Please design the cross member that joins the two side plates of a tracked slope mower at the rear and carries its electrical box. We need 600 a year.

Heights are from the floor, x from the machine's centre line. The side plates' inner faces are 584.5 mm apart. The box's flat front wall is the rear limit. It has four M8 bolts at x = ±120 and ±270, 304.6 mm up. A cable clip with an M6 bolt sits on the front side at x = -204, at the same height. The track motors end 68 mm ahead of the box's wall. Braces are welded on from below beside each side plate.

The full box weighs about 25 kg, with its centre of gravity 65 mm behind its front wall. Allow for jolts of 5 g. It works outdoors, in wet grass.

The box hangs behind its bolts, so the member is bent and twisted at once. A closed section suits both: S235 box tube, 38.1 deep, 50.8 tall and 2.3 mm thick, sawn to 584.5 mm to fit between the plates.

At 5 g the box weighs 1,230 N. Taken at mid-span, that is 179 N m on about 5,270 mm³, or 34 MPa.

The tall side faces the box. The bolts lie at mid-height, so the box's wall bears on the tube's flat face down to 21 mm below them. The overhang then pulls 1,230 × 65 / 21.4 = 3,700 N, shared by four bolts.

Nobody can reach inside the tube with a spanner, so the holes are sized for rivet nuts: four of 11 mm through the rear wall and one of 9 mm through the front wall. The tube is coated after welding.

The model, in OpenSCAD:

```openscad
// Rear member.

$fn = 96;

SIDE = 4.76;
RIVET_NUT_6 = 9;  // outside diameter
RIVET_NUT_8 = 11;
FRAME_X = 297;
RAIL_TOP = 330;
TUBE = 38.1;
TUBE_TALL = 50.8;
TUBE_WALL = 2.3;
TUBE_R = 4;
FRAME_CLIP_X = -204;  // its bolt
BOX_BOLT_Z = RAIL_TOP - TUBE_TALL / 2;
BOX_BOLTS = [-270, -120, 120, 270];
EPS = 0.01;

// Holes along Y; way is 1 or -1.
module holes(starts, way, d, length) {
    for (p = starts)
        translate(p)
            rotate([-90 * way, 0, 0])
                translate([0, 0, -EPS])
                    cylinder(d = d, h = length + EPS);
}

module rounded_rectangle(width, height, r) {
    offset(r = r)
        square([width - 2 * r, height - 2 * r], center = true);
}

// A length of box tube along X, its top at z = 0.
module box_tube(depth, height, half) {
    rotate([90, 0, 90])
        linear_extrude(height = 2 * half, center = true)
            translate([0, -height / 2])
                difference() {
                    rounded_rectangle(depth, height, TUBE_R);
                    rounded_rectangle(depth - 2 * TUBE_WALL, height - 2 * TUBE_WALL, TUBE_R - TUBE_WALL);
                }
}

module member() {
    difference() {
        box_tube(TUBE, TUBE_TALL, FRAME_X - SIDE);
        holes([for (x = BOX_BOLTS) [x, TUBE / 2, BOX_BOLT_Z - RAIL_TOP]], -1, RIVET_NUT_8, 5);
        holes([[FRAME_CLIP_X, -TUBE / 2, BOX_BOLT_Z - RAIL_TOP]], 1, RIVET_NUT_6, 5);
    }
}

member();
```
